Design the seal between the two halves of a submerged electronics housing. The lower half's flange has a groove 3.8 mm wide and 2.4 mm deep, and the upper half is flat and closes onto the flange. The groove's middle line is a rectangle of 151 x 241 mm. Its corner radii are 26.5 mm at one long side and 9.5 mm at the other. Twenty-two screws pull the halves together about 8 mm outside that line, at most about 40 mm apart. Both halves are glass-filled plastic, so expect the flange to give slightly between screws.

Outside is chlorinated or salt water at up to 0.25 bar; inside is air. The joint stays closed for years, but a repair shop must be able to open it and close it again. 20,000 a year.

The seal has to follow a plastic flange that gives between screws, and still press after years. Silicone suits that: it is soft and keeps its spring under long squeeze.

It is moulded as an endless ring to the groove's own outline. Cord cut to length would leave a glued joint, the likeliest place for a leak, and would not lie willingly round the 9.5 mm corners.

The section is a plain rectangle, 2.5 mm wide and 3 mm high. In the 2.4 mm groove it is squeezed by 0.6 mm, or 20 %, which leaves some press where the flange lifts a little. Rubber keeps its volume, so it needs room to spread: 2.5 x 3 = 7.5 mm² goes into 3.8 x 2.4 = 9.1 mm², a fill of 82 %. The halves can therefore close face to face. Nothing is glued, so the ring lifts out for a repair.

CAD program (CadQuery, mm):

```python
"""Box gasket. Drawn unsqueezed.."""

import cadquery as cq

BOX_X0 = 12
BOX_X1 = 162
BOX_HALF = 120
BOX_REAR_R = 26
BOX_FRONT_R = 9
GASKET_W = 2.5
GASKET_H = 3


def rounded(grow=0.0):
    """A rectangle with round corners, GASKET_H thick."""
    return (
        cq.Workplane("XY")
        .center((BOX_X0 + BOX_X1) / 2, 0)
        .rect(BOX_X1 - BOX_X0 + 2 * grow, 2 * (BOX_HALF + grow))
        .extrude(GASKET_H)
        .edges("|Z and >X")
        .fillet(BOX_FRONT_R + grow)
        .edges("|Z and <X")
        .fillet(BOX_REAR_R + grow)
    )


gasket = rounded(0.5 + GASKET_W / 2).cut(rounded(0.5 - GASKET_W / 2))

result = gasket
```
